- Carries 115 A at 10 kV through a porcelain bushing, and draws its porcelains together.
- Datum: the top of the transformer's cover, heights along the bushing's axis.
- Porcelain: from −90 to a cap whose top is at 263. Narrowest bore 16 mm.
- Above the cap: M12 nuts and washers, which end at 292 before the customer's M12 lug, up to 15 mm thick, goes between them.
- Below the porcelain: pad, washer, two disc springs, M12 nuts and two cable lugs, down to −128.
- The porcelain's lower end has a slot 5.5 mm wide and 14 mm deep. A 4 mm cross pin, 30 mm long, at −83 must stop this piece from turning while nuts are tightened.
- Loads: 3 kN of tension; 500 N sideways at the lug, up to 23 mm above the cap.
- Oil below, weather above. Under the cap, from 229 to 237, an O-ring of 12 × 6 mm seals on this piece.
- 600 a year, three per transformer.

Current asks little: an M12 thread has 84 mm², so 115 A is 1.4 A/mm². That allows brass, which is stronger than copper and cuts clean threads. Tin protects the contact faces.

The stem is 12 mm bright bar, 444 mm long, from −132 to 312. This leaves 4 mm beyond the lowest nut and 5 mm above the top nut with a 15 mm lug. Only the ends are threaded, for 61 mm at the top and 42 mm below. The top thread ends at 251, so the O-ring seals on smooth bar. A centre hole in each end supports the long bar in the lathe.

A 4 mm cross hole at −83 takes the pin in plain bar, above the thread. About 66 mm² remains there, so 3 kN gives 45 MPa. The sideways pull bends the thread with 500 × 23 = 11.5 N m, or about 120 MPa, and the tension adds 36 MPa.

The model, in FreeCAD:

```python
"""HV stem."""

import math
import FreeCAD as App
import Part
from FreeCAD import Vector

HV = dict(stem=12, tail=90, stem_top=312, stem_tail=132)
STEM_KEY = dict(d=4, up=7)  # a cross pin in a slot of the porcelain keeps the stem from turning
M12 = dict(pitch=1.75)
CENTRE_D = 4


def half_section(corners):
    """The section (radius, height) of a piece that is round about Z."""
    points = [Vector(r, 0, z) for r, z in corners]
    return Part.Face(Part.makePolygon(points + points[:1]))


def drill_point(d, angle=140):
    return d / 2 * math.tan(math.radians(90 - angle / 2))


def relief_of(d, pitch):
    """Root radius and width of the groove in which an outside thread ends."""
    return d / 2 - 0.75 * pitch, 1.5 * pitch


def stem_bar(d, pitch, tail, top):
    """A bushing's stem, chamfered for its threads, with a centre hole in each end."""
    root, centre = relief_of(d, pitch)[0], CENTRE_D / 2
    lead, sunk = d / 2 - root, drill_point(CENTRE_D, 60)
    section = half_section([(0, sunk - tail), (centre, -tail), (root, -tail), (d / 2, lead - tail),
                            (d / 2, top - lead), (root, top), (centre, top), (0, top - sunk)])
    return section.revolve(Vector(0, 0, 0), Vector(0, 0, 1), 360)


stem = stem_bar(HV["stem"], M12["pitch"], HV["stem_tail"], HV["stem_top"])
pin_hole = Part.makeCylinder(STEM_KEY["d"] / 2, 2 * HV["stem"],
                             Vector(-HV["stem"], 0, STEM_KEY["up"] - HV["tail"]), Vector(1, 0, 0))

result = stem.cut(pin_hole)
Part.show(result)
```
